At the top of a chain lift, an idler sprocket must stand off its mounting plate so that it lines up with the chain, 42.5 mm from the plate's face. Its bearing's inner ring is 13 mm wide, 12.2 mm in bore and 24 mm outside, and stands only 0.5 mm proud of the turning hub around it; an M12 screw runs through the ring into the plate. Lifting a full stack pulls 545 N on each of the two strands, and a stalled drive 1800 N. One per machine makes 40 a year.

The length follows from the chain line: 42.5 less half the ring's 13 mm is 36 mm. The rest is about bending, because the sprocket hangs on one side. Two strands give 1090 N × 42.5 mm = 46 N m at the plate.

A sleeve 24 mm in diameter with a 12.2 mm bore has a section modulus of about 1270 mm³, so the bending is 37 MPa. To keep the joint from gaping the screw must clamp with at least 12 kN, and with 41 kN to survive a stall, so it has to be of class 10.9, with a 300 HV washer, and tightened to 110 N m. At a torque factor of 0.2 that gives 110 N m / (0.2 × 0.012 m) = 46 kN; a class 8.8 screw at its usual 85 N m would give only 35 kN.

At the bearing's end the outside tapers to 20 mm over the last 2 mm. It then presses on the inner ring alone and can't touch the turning hub. It is a plain turned part in free-cutting steel, blackened.

The part in CadQuery (millimetres):

```python
"""Idler sleeve."""

import cadquery as cq

PLATE_T = 15  # the mounting plate, which lies on the column's face
COLUMN = 100
FACE = COLUMN / 2
CHAIN_X = 107.5
IDLER_W, IDLER_BORE, SLEEVE_D = 13, 12.2, 24

SLEEVE_L = CHAIN_X - IDLER_W / 2 - FACE - PLATE_T

result = (
    cq.Workplane("XY")
    .circle(SLEEVE_D / 2)
    .circle(IDLER_BORE / 2)
    .extrude(SLEEVE_L)
    .faces(">Z")
    .edges(cq.selectors.RadiusNthSelector(-1))
    .chamfer(2)
)
```
